On a robot's lift, two 25 mm hardened steel rods slide up and down by 60 mm and take every side load. Each needs a guide that is also the lift's end stop.

Heights are from the top face of the aluminium sleeve that holds the guide:
- sleeve: 64 mm outside, bore 36.5, four M5 threads on a 47 mm circle;
- with the lift fully down, a rubber ring on the rod (34 outside) must just land, its lower face at +13;
- with the lift fully up, a second such ring comes from below, its upper face at -28.

Side load is up to 1.9 kN. If the lift is driven into its end at full force, a guide sees 15 kN along the rod. Speed is 8.5 mm/s, in some dust, with little grease. Yearly need: 600.

Slow sliding on a hard rod with little grease suits solid phosphor bronze, turned from cored bar.

The stops fix the length: the ends lie at -28 and +13, so the bush is 41 long. Over that length 1.9 kN presses with about 1.9 MPa on average, which is mild. The bore is 25.08, for 0.08 of play on the rod.

Below the sleeve's face the outside is 36.46, a close fit that places the guide, and the wall is 5.7 mm. The 15 kN from below puts 27 MPa in it. That push tries to lift the guide out, so it has a 58 mm flange, 10 thick, with four M5 screws; each then takes 3.8 kN. Above the flange a 34 mm collar rises to +13. It has the ring's own diameter, so the rubber lands on a full face and clear of the screw heads' circle.

Seat and bore are turned in one set-up to keep them concentric.

CAD program (CadQuery, mm):

```python
"""Guide bush."""

import cadquery as cq

STROKE = 60
SLEEVE_TOP = 140
SLEEVE_BORE = 36.5  # pilots the guide bush
NUT_FLANGE_D = 58
NUT_FLANGE_T = 10
NUT_PCD = 47
ROD_D = 25
ROD_FOOT = 46
RING_T = 6
RING_D = 34
BOSS_Z = 159
CLEAR = {3: 3.4, 4: 4.5, 5: 5.5, 6: 6.6, 8: 9, 10: 11}  # ISO 273

GUIDE_FOOT = ROD_FOOT + RING_T + STROKE - SLEEVE_TOP  # the bush's two ends are the lift's stops
GUIDE_HEAD = BOSS_Z - RING_T - SLEEVE_TOP


def guide_section():
    """Outside and inside, each from the foot up."""
    r, bore, flange = (SLEEVE_BORE - 0.04) / 2, (ROD_D + 0.08) / 2, NUT_FLANGE_D / 2
    outside = [
        (r - 0.5, GUIDE_FOOT),
        (r, GUIDE_FOOT + 0.5),
        (r, 0),
        (flange, 0),
        (flange, NUT_FLANGE_T),
        (RING_D / 2, NUT_FLANGE_T),
        (RING_D / 2, GUIDE_HEAD),
    ]
    inside = [
        (bore + 0.5, GUIDE_FOOT),
        (bore, GUIDE_FOOT + 0.5),
        (bore, GUIDE_HEAD - 0.5),
        (bore + 0.5, GUIDE_HEAD),
    ]
    return outside, inside


outside, inside = guide_section()
part = cq.Workplane("XZ").polyline(outside + inside[::-1]).close().revolve(360, (0, 0), (0, 1))
nut_holes = (
    cq.Workplane("XY")
    .polarArray(NUT_PCD / 2, 45, 360, 4)
    .circle(CLEAR[5] / 2)
    .extrude(NUT_FLANGE_T)
)

result = part.cut(nut_holes)
```
